Along the outer edge of a crane's walkway, tools must not be kicked off and the railing needs a footing. The deck is 4 mm plate, 15.5 m long; take its top at mid-length as the datum. Brackets or ties 90 mm deep meet the part below the deck, one within 35 mm of each post, and 6 mm boards of the same height are welded across its ends. On the outer face stand eleven 40 mm square posts, up to 1.75 m apart, each passing on 525 N from 1.12 m above the deck. The outer face also carries a load plate on two M12 bolts, 250 mm either side of the middle and 60 mm up, and two M30 distance sensors, 1,120 mm either side and 40 mm down. EN ISO 14122-3 asks for at least 100 mm above the deck. Twenty are made a year, for damp, corrosive air.

One strip serves as toe board, deck edge and post footing. It is laser cut from 6 mm S235, 15.5 m long and 220 mm high, and welded to the deck and brackets.

It stands 120 mm above the deck, 20 mm over the rule, and reaches 100 mm below. The lower part matters for the posts: each brings 525 N × 1.12 m = 590 Nm. The strip is free above the deck, so the deck's edge and the foot of the bracket or tie behind, 90 mm lower, take this as a pair of forces of 6.6 kN. Fillet welds of 3 mm throat are enough: the bracket's two, 90 mm long, would see only 73 N/mm² if they took the whole moment alone. It also gives the sensors room under the deck, so their nuts can be reached from behind.

The holes are cut with the outline: two of 13.5 mm for the load plate and two of 31 mm for the sensors. The long edges are broken by 0.5 mm, for hands and for the paint. The ends stay square for their welds.

The part in build123d (millimetres):

```python
"""Near toe board, lying on its inner face: x runs along it, and y points up from its middle, 10 mm above the deck's top.

FASCIA_LOW_H, SONAR_H and the height of the load plate's bolts count from the crane's rail, 240 mm below the deck's top.
"""

from build123d import *

EDGE_BREAK = 0.5  # the free cut edges of flanges, decks and toe boards are ground at 45 degrees
SIDES = (-1, 1)
CLEAR = {3: 3.2, 4: 4.5, 8: 9, 10: 11, 12: 13.5, 16: 17.5, 20: 22, 24: 28}
WALK_L = 15500
FASCIA_LOW_H, FASCIA_D, FASCIA_T = 140, 220, 6
LOAD_PLATE_BOLTS = [(s * 250, 300) for s in SIDES]
SONAR_X, SONAR_H, SENSOR_THREAD = 1120, 200, 30


def holes(points, d):
    with Locations(*points):
        Circle(d / 2, mode=Mode.SUBTRACT)


def long_edges(part):
    """The edges that run along both sides of a strip that lies along x."""
    sides = part.edges().group_by(Axis.Y)
    return ShapeList([*sides[0], *sides[-1]]).filter_by(lambda edge: abs((edge % 0.5).X) > 0.5)


def dressed(strip):
    """Its long edges are broken; its ends stay square for their welds."""
    with BuildPart() as plate:
        add(strip)
        chamfer(long_edges(plate.part), EDGE_BREAK)
    return plate.part


middle = FASCIA_LOW_H + FASCIA_D / 2
with BuildPart() as board:
    with BuildSketch():
        Rectangle(WALK_L, FASCIA_D)
        holes([(x, h - middle) for x, h in LOAD_PLATE_BOLTS], CLEAR[12])
        holes([(s * SONAR_X, SONAR_H - middle) for s in SIDES], SENSOR_THREAD + 1)
    extrude(amount=FASCIA_T)

result = dressed(board.part)
```
